Powder and hot water are whipped into a drink by a small rotor on a motor shaft. Staff pull it off for washing and push it back, without tools. Distances run forward from the shoulder where the shaft's flat begins.

- Shaft: 6 mm, 5.2 mm over the flat, ending at 16.6 mm. A notch 0.6 mm deep crosses the flat at 14.6 mm. Its sides slope: it is open from 13.1 to 15.6 mm, and its floor runs from 14.5 to 14.9 mm.
- Fixed wall 1.5 mm behind the shoulder.
- Chamber: 39.6 mm bore up to 9.5 mm, then narrowing to 21.8 mm at 19 mm.
- 9,000 rpm in drink, 11,000 rpm free. Torque 0.03 N·m, at most 0.14 N·m.
- Drink at up to 90 °C.
- 4,000 a year.

The grip on the shaft has to survive daily removal, so I want a plastic that springs: acetal, moulded in one piece.

A disc 35 mm across and 2 mm thick leaves 2.3 mm to the chamber wall. Four straight blades, 6 mm high, stand on its front. They are evenly spaced, which keeps the rotor close to balance at 11,000 rpm; only the small tongue and the bore's flat, both near the axis, are one-sided. Blade roots are rounded 0.8 mm, so cocoa washes out.

The hub has a D-shaped bore 8.5 mm long that slips onto the shaft up to the shoulder. At 0.14 N·m one half of the flat carries about 140 / 1.36 = 103 N on 17 mm², some 6 MPa on average and 12 at the flat's edge, which acetal takes.

A tongue runs on from the hub along the flat and narrows toward its tip, so that it bends evenly. Its nib drops into the notch by nearly 0.5 mm. The nib slopes on both sides: it clicks in, and a firm pull brings it out again.

The part in CadQuery (millimetres):

```python
"""Impeller. It slips on the shaft's flat up to the shoulder, where a tongue clicks into the notch; the nib slopes both ways, so that it pulls off for cleaning. z points forward, and the shoulder lies at z = 13.5."""

import math
import cadquery as cq

ROOT_R = 0.8
DRUM_H = 12
SHAFT_D = 6
SHAFT_FLAT = 5.2
IMPELLER_Z, IMPELLER_TOP, NOTCH_Z = DRUM_H + 1.5, DRUM_H + 10, 28.1


def shaft_seat(z, length, flat):
    """A D hole that slips on a motor's shaft, drafted toward its mouth at z."""
    r = SHAFT_D / 2 + 0.02
    y = flat + 0.04 - r
    x = math.sqrt(r**2 - y**2)
    return (
        cq.Workplane(cq.Plane(origin=(0, 0, z + length), xDir=(-1, 0, 0), normal=(0, 0, -1)))
        .moveTo(-x, y)
        .threePointArc((0, -r), (x, y))
        .close()
        .extrude(length, taper=-0.52)
    )


def tongue(profile):
    """A leaf on the impeller's hub; it narrows toward its tip."""
    outline = [(1.9, IMPELLER_TOP), (1.4, NOTCH_Z + 1), (-1.4, NOTCH_Z + 1), (-1.9, IMPELLER_TOP)]
    front = cq.Workplane("XZ").polyline(outline).close().extrude(6, both=True)
    return cq.Workplane("YZ").polyline(profile).close().extrude(2, both=True).intersect(front)


z, hub, flat = IMPELLER_Z, IMPELLER_TOP, SHAFT_FLAT - SHAFT_D / 2 + 0.04


def at_root(edge):
    """The edges where the blades and the hub meet the disc, and the blades meet the hub."""
    at = edge.Center()
    r = math.hypot(at.x, at.y)
    on_disc = abs(at.z - (z + 2)) < 0.01 and r > 1
    on_hub = z + 2.1 < at.z < z + 7 and r < 6
    return on_disc or on_hub


blades = (
    cq.Workplane("XY", origin=(0, 0, z + 2))
    .polarArray(10.5, 0, 360, 4)
    .rect(12, 1.8)
    .extrude(6, taper=1.5)
)

impeller = (
    cq.Workplane("XZ")
    .polyline([(0, z), (17.5, z), (17.5, z + 2), (5.3, z + 2), (5.1, hub), (0, hub)])
    .close()
    .revolve(360, (0, 0, 0), (0, 1, 0))
    .union(blades)
    .edges()
    .filter(at_root)
    .fillet(ROOT_R)
    .cut(shaft_seat(z, hub - z, SHAFT_FLAT))
    .union(tongue([(flat, hub), (flat + 1.6, hub), (flat + 1.2, NOTCH_Z + 0.9), (flat, NOTCH_Z + 0.9), (flat - 0.5, NOTCH_Z + 0.3), (flat - 0.5, NOTCH_Z - 0.1), (flat, NOTCH_Z - 1.3)]))
)

result = impeller
```
